- Supports the key and display board of a bench instrument, and ties the housing's console to the base. 1,500 a year.
- Datum: the front panel's centre point. The panel leans back 18°.
- Base: top face 74 mm below the datum, with two 4.5 mm holes 40 mm either side of centre and 8.6 mm behind it. A control board starts 18 mm behind.
- Housing: two bosses with M4 inserts end 32 mm above the datum, 40 mm either side and 43 mm behind. They are reached from below.
- Key board: 112 × 90 mm, parallel to the panel, its back 14.6 mm behind it. Holes of 3.2 mm, across and up the slope: (±50, 28), (±50, −34), (0, −39) mm. Screw heads stand 2.4 mm off its back, and a plug enters there at (−20, −14).
- Keys push with up to 3 N and travel 0.3 mm.
- The housing is closed from underneath, and then nobody can reach inside.

One folded sheet can hold the board at the panel's angle and reach both base and housing. It is 1.5 mm DC01, laser-cut, bent twice and zinc-plated.

- **Web:** 116 mm wide, leaning 18° with the panel. It stands 6.5 mm behind the board, which clears the screw heads. Under a 3 N key press it bends by about 3 × 111³/(48 × 206,000 × 33) = 0.01 mm, little against 0.3 mm of travel.
- **Flanges:** both turn 18 mm to the rear. The lower one ends about 2 mm before the control board. Because the web leans, the upper holes lie 27 mm behind the lower flange, so a screwdriver passes straight up to them.
- **Lower holes:** 5.4 mm, for clinch nuts. Nobody can hold a loose nut once the housing is closed.
- **Board holes:** five of 4.2 mm take clinched standoffs.
- **Window:** 28 × 18 mm, for the plug.

The part in build123d (millimetres):

```python
"""Console plate. Carries the panel board, and ties the console to the base.
The datum, the panel's centre point, lies at x -31, y 19, z 89; +y is to the rear and +z up."""

from math import cos, radians, tan
from build123d import *

RIM_Z = 10
TILT = 18
PANEL = Location((-31, 19, 89), (90 - TILT, 0, 0))
PCB_T = 1.6
PCB_DEPTH = 13
PANEL_SCREWS, STANDOFF_H = [(-50, 28), (50, 28), (-50, -34), (50, -34), (0, -39)], 8
STAY_W, STAY_TOP, STAY_FLANGE, STAY_SCREW_X, STAY_HOLE, PLUG_WINDOW = 116, 121, 18, 40, 10.5, (28, 18)
STANDOFF_D = 4.2
CLINCH_D = 5.4
PANEL_PLUG = (-20, -14)
BASE_T = 5
SHEET_T = 1.5
BEND_R = 1.5
SHEET_CORNER = 3
FLOOR = RIM_Z + BASE_T
UP = (Align.CENTER, Align.CENTER, Align.MIN)
CENTRE = [(0, 0)]
STAY_DEPTH = PCB_DEPTH + PCB_T + STANDOFF_H - SHEET_T
STAY = [(PANEL.position.Y + (z - PANEL.position.Z) * tan(radians(TILT)) + STAY_DEPTH / cos(radians(TILT)), z) for z in (FLOOR, STAY_TOP)]  # y, z of its corners
STAY_LOW, STAY_HIGH = ([(PANEL.position.X + s * STAY_SCREW_X, y + STAY_HOLE) for s in (-1, 1)] for y, _ in STAY)


def rod(d, z0, z1, at=CENTRE):
    """Cylinders between two heights."""
    with BuildPart(mode=Mode.PRIVATE) as rods:
        with Locations(*[(x, y, min(z0, z1)) for x, y in at]):
            Cylinder(d / 2, abs(z1 - z0), align=UP)
    return rods.part


def slab(size, r, z0, z1, taper=0, at=(0, 0)):
    """A rounded rectangle at z0 that narrows by taper on its way to z1."""
    with BuildPart(mode=Mode.PRIVATE) as body:
        with BuildSketch(Plane.XY.offset(z0)):
            with Locations(at):
                RectangleRounded(*size[:2], r) if r else Rectangle(*size[:2])
        extrude(amount=abs(z1 - z0), dir=(0, 0, z1 - z0), taper=taper)
    return body.part


def bent_sheet(outside, width, t=SHEET_T):
    """A strip along x, bent to the (y, z) points of its outer face."""
    with BuildPart(mode=Mode.PRIVATE) as strip:
        with BuildSketch(Plane.YZ):
            with BuildLine():
                FilletPolyline(*outside, radius=BEND_R + t)
                offset(amount=t, side=Side.RIGHT)
            make_face()
        extrude(amount=width / 2, both=True)
        fillet([e for e in strip.edges() if abs(e.length - t) < 0.01], SHEET_CORNER)
    return strip.part


(y0, z0), (y1, z1) = STAY
with BuildPart() as plate:
    add(Pos(PANEL.position.X, 0) * bent_sheet([(y0 + STAY_FLANGE, z0), *STAY, (y1 + STAY_FLANGE, z1)], STAY_W))
    add([rod(CLINCH_D, z0, z0 + SHEET_T, STAY_LOW), rod(4.5, z1 - SHEET_T, z1, STAY_HIGH)], mode=Mode.SUBTRACT)
    add([PANEL * cut for cut in (rod(STANDOFF_D, -STAY_DEPTH, -STAY_DEPTH - SHEET_T, PANEL_SCREWS),
                                 slab(PLUG_WINDOW, 3, -STAY_DEPTH, -STAY_DEPTH - SHEET_T, at=PANEL_PLUG))], mode=Mode.SUBTRACT)

result = plate.part
```
